The speed of a cryopump's gas-driven piston is set by this small restriction. On each stroke 12.3 cm³ of room-temperature helium at 15 to 22 bar must pass it in about 0.2 s, in either direction. It goes from above into an M5 thread through a 7 mm steel flange, at radius 22.5 mm from the pump's axis; above the flange there is a ring-shaped chamber from radius 18 to 38 and 7 mm high. The fitter must be able to exchange it with a hand tool to tune the speed. Make 300 a year.

Near its sonic limit, helium passes a hole at roughly 570 m/s referred to the upstream gas. A 0.4 mm hole has 0.126 mm², which gives 72 cm³/s, or about 60 after losses. The 12.3 cm³ then takes 0.2 s, as asked; the exact bore is to be confirmed by test.

A screw that carries the hole makes tuning a matter of changing one cheap part. Free-cutting brass suits so fine a drill, and the piece is turned from 8 mm bar. Only the last 1.5 mm is drilled 0.4; the rest is opened to 2 mm, so the small drill works over a short depth.

The M5 shank is 7 mm long, to match the flange, with an undercut below the head so that the head seats flat. The head is 7.5 mm wide and 3 high, which leaves 0.75 mm to the chamber's inner wall, and has a 1 mm screwdriver slot.

CAD program (OpenSCAD, mm):

```openscad
// Orifice.

$fn = 96;
eps = 0.01;

ORIFICE_SLOT = 1;
ORIFICE_D = 0.4;  // sets the piston's speed: passes one stroke's gas in about 0.2 s

// Corners: diameter, z
outside = [[5 - 2 * 0.5, -7], [5, -7 + 0.5], [5, 0], [7.5, 0], [7.5, 3 - 0.3], [7.5 - 2 * 0.3, 3]];
inside = [[2, 3], [2, -5.5], [ORIFICE_D, -5.5], [ORIFICE_D, -7]];
grooves = [[3.9, -0.8, 1.6]];  // diameter, z of the middle, width

module turned(outside, inside, grooves = []) {
    rotate_extrude()
        difference() {
            polygon([for (c = concat(outside, inside)) [c[0] / 2, c[1]]]);
            for (g = grooves)
                translate([g[0] / 2, g[1] - g[2] / 2])
                    square([g[0] / 2, g[2]]);
        }
}

difference() {
    turned(outside, inside, grooves);
    translate([-5, -ORIFICE_SLOT / 2, 3 - ORIFICE_SLOT])
        cube([10, ORIFICE_SLOT, ORIFICE_SLOT + eps]);
}
```
